This axle carries and drives the single driven wheel of a pallet truck, with 3.5 kN on the wheel and up to 226 N m when the brake closes; one goes into each of 200 trucks a year. Measured from the tread's middle plane toward the gearbox, the wheel's web seats at -25 mm, with a 50 mm pilot bore and four M10 bolts on a 72 mm circle; a 40 mm shaft seal runs from -13 to -6, a 6206 bearing sits from -3 to 13, a gear with a 28 mm bore and an 8 mm keyway from 75.5 to 95.5, and a 6005 bearing from 99.5 to 111.5. The wheel must come off without opening the gearbox, and gear and bearings are fitted from the gearbox side.

Flange and shaft are one piece, turned from quenched and tempered 42CrMo4, so no joint between them has to carry the torque. The flange is 92 mm across and 10 thick, with the four M10 threads in it; undoing the bolts frees the wheel alone.

From the 40 mm seal surface the diameters step down to 30, 28 and 25 mm, so that everything slides on from the gearbox side. Circlip grooves hold the main bearing and the gear. The gear's seat is 0.04 mm oversize for a shrink fit, so that reversing doesn't hammer the key. The bearing seats are 0.012 over.

The weakest section under torque is the 27.4 mm relief at the gear's inner edge: 16 x 226,000/(pi x 27.4³) = 56 MPa, without the keyway that crosses it. The seats are ground last.

The part in OpenSCAD (millimetres):

```openscad
// Wheel axle. z runs toward the gearbox; z = 0 lies 39 mm from the tread's middle plane, on the gearbox's back face.

$fn = 96;
eps = 0.01;

WHEEL_W = 70;
WHEEL_PILOT = 50;
WHEEL_CIRCLE = 72;
CASE_X = 39;
CASE_DEEP = 60;
GASKET_T = 0.5;
FINAL_FACE = 20;
SEAT_GRIP = 0.012;
FINAL_GRIP = 0.04;
FINAL_W = 36.5;
LID_W = CASE_DEEP + GASKET_T;
HUB_W = -WHEEL_W / 2 - CASE_X + 10;
HUB_T = 10;
MAIN_BEARING_W = -42;

function is_groove(steps, k) =
    k > 0 && k < len(steps) - 1
    && steps[k][0] < min(steps[k - 1][0], steps[k + 1][0]);

function is_proud(steps, k, other, edge) =
    other < 0 || other >= len(steps)
    || (!is_groove(steps, other) && steps[k][0] - steps[other][0] > 3 * edge);

// Solid about z from steps [diameter, from, to]. Corners are chamfered, but not those of a groove.
module turned(steps, edge = 0.5) {
    flank = [
        for (k = [0 : len(steps) - 1])
            let (
                r = steps[k][0] / 2,
                z0 = steps[k][1],
                z1 = steps[k][2],
                low = is_proud(steps, k, k - 1, edge) ? [[r - edge, z0], [r, z0 + edge]] : [[r, z0]],
                high = is_proud(steps, k, k + 1, edge) ? [[r, z1 - edge], [r - edge, z1]] : [[r, z1]]
            )
            each concat(low, high)
    ];
    rotate_extrude()
        polygon(concat([[0, steps[0][1]]], flank, [[0, steps[len(steps) - 1][2]]]));
}

module ring_of(count, circle) {
    for (k = [0 : count - 1])
        rotate([0, 0, k * 360 / count])
            translate([circle / 2, 0, 0])
                children();
}

// A DIN 6885 keyway in the +x side of a shaft.
module keyseat(d, width, long, deep, middle) {
    translate([d / 2 - deep, 0, middle])
        rotate([90, 0, 90])
            linear_extrude(2 * deep)
                hull()
                    for (side = [-1, 1])
                        translate([0, side * (long - width) / 2])
                            circle(d = width);
}

FINAL_D = 28;

flange = HUB_W + HUB_T;
clip = MAIN_BEARING_W + 16;
gear = FINAL_W + FINAL_FACE;

difference() {
    turned([
        [WHEEL_PILOT - 0.04, HUB_W - 8, HUB_W],
        [92, HUB_W, flange],
        [40, flange, MAIN_BEARING_W],
        [30 + SEAT_GRIP, MAIN_BEARING_W, clip],
        [28.6, clip, clip + 1.6],
        [29.8, clip + 1.6, FINAL_W],
        [27.4, FINAL_W, FINAL_W + 1.5],
        [FINAL_D + FINAL_GRIP, FINAL_W + 1.5, gear],
        [26.6, gear, gear + 1.6],
        [27.97, gear + 1.6, LID_W],
        [25 + SEAT_GRIP, LID_W, LID_W + 12]
    ]);

    translate([0, 0, HUB_W - eps])
        ring_of(4, WHEEL_CIRCLE)
            cylinder(d = 10, h = HUB_T + 2 * eps);

    keyseat(d = FINAL_D, width = 8, long = 26, deep = 4, middle = FINAL_W + FINAL_FACE / 2);
}
```
